Between the shin strut of a leg exoskeleton and the cuff round the calf we need an adjustable link, 100 a year.

Datum is the strut's inner face, at the axis of a 6.1 mm hole that goes right through the strut. A dovetail groove runs fore and aft through that point: 6 deep, 18.1 wide at its mouth, 25 at its floor, with 60 degree flanks and 36 long. A cam lever on the strut's outside has an M6 stud that comes through the hole and pulls.

The cuff's seat is flat, 70 long and 24 high, and lies 9 mm inward of the datum face. It has two M5 screws, 27 mm either side of its middle.

The cuff must shift by 15 mm forward and back to suit the wearer, in steps of 10 at most, and stay there. At peak torque the calf pushes fore or aft with 890 N, 82 mm inward of the seat.

The push acts about 94 mm inward of the groove, so it twists the carrier with 890 × 0.094 = 84 Nm. The dovetail takes that, and not the stud.

The carrier is a 70 × 24 mm block, 8.8 mm thick, with a dovetail tongue along its whole length. The tongue is 6.2 mm high, so the lever pulls it against the groove's floor while the block stays 0.2 mm clear of the strut. Its edges are trimmed to the block's height of 24 mm.

For the shift there is a row of five holes for the M6 stud, 8 mm apart, which gives 16 mm either way. The stud stands in the strut's hole, so the fore and aft push meets a solid stop and doesn't rely on friction. Two M5 holes at ±27 mm take the cuff.

It is milled from 6061-T6 aluminium. The twist bears hardest at the groove's ends, with 6 × 84,000 / 36² = 389 N per mm of length. Even if the lever's pull is left out, the tongue's two flanks, 6 mm wide and at 60 degrees, take that at 389 / (2 × 6 × cos 60°) = 65 MPa. The alloy yields at about 240 MPa, so it is strong enough.

CAD program (CadQuery, mm):

```python
"""Shin carrier. It slides in the strut's dovetail; the lever's stud is screwed into the hole that suits the wearer.

The origin is at the knee: x runs outward, y fore and aft, z up. The datum, on the strut's inner face at the hole's axis, lies at (-8, 0, -124).
"""

from math import radians, tan
import cadquery as cq

SLIDE_PLAY = 0.1

KNEE_X = 192
LINK_T = 8
STUD = 6
CARRIER_Z = -124
CARRIER_H = 24
DOVETAIL_W, DOVETAIL_DEPTH, DOVETAIL_ANGLE = 25, 6, 60  # it takes the shin cuff's twist
SHIN_CUFF = dict(seat_w=70, seat_x=175)
SHIN_CUFF_SCREW = 27
SHIN_CUFF_HOLES = range(-16, 17, 8)


def dovetail(play=0):
    """Its section at the strut's inner face."""
    floor, wide = DOVETAIL_DEPTH - LINK_T, (DOVETAIL_W - play) / 2
    depth = DOVETAIL_DEPTH + 2 * play
    narrow = wide - depth / tan(radians(DOVETAIL_ANGLE))
    return [(floor - depth, CARRIER_Z - narrow), (floor, CARRIER_Z - wide), (floor, CARRIER_Z + wide), (floor - depth, CARRIER_Z + narrow)]


face_x, tongue = SHIN_CUFF["seat_x"] - KNEE_X, dovetail(SLIDE_PLAY)
face = cq.Workplane("YZ", origin=(face_x, 0, CARRIER_Z))


def blank(depth):
    return face.rect(SHIN_CUFF["seat_w"], CARRIER_H).extrude(depth).edges("|X").fillet(2)


carrier = (
    cq.Workplane("XZ")
    .polyline(tongue)
    .close()
    .extrude(SHIN_CUFF["seat_w"], both=True)
    .intersect(blank(-face_x))
    .union(blank(tongue[0][0] - face_x))
    .copyWorkplane(face)
    .pushPoints([(y, 0) for y in SHIN_CUFF_HOLES])
    .circle(STUD / 2)
    .cutBlind(-face_x)
    .copyWorkplane(face)
    .pushPoints([(SHIN_CUFF_SCREW, 0), (-SHIN_CUFF_SCREW, 0)])
    .circle(5 / 2)
    .cutBlind(-face_x)
)

result = carrier
```
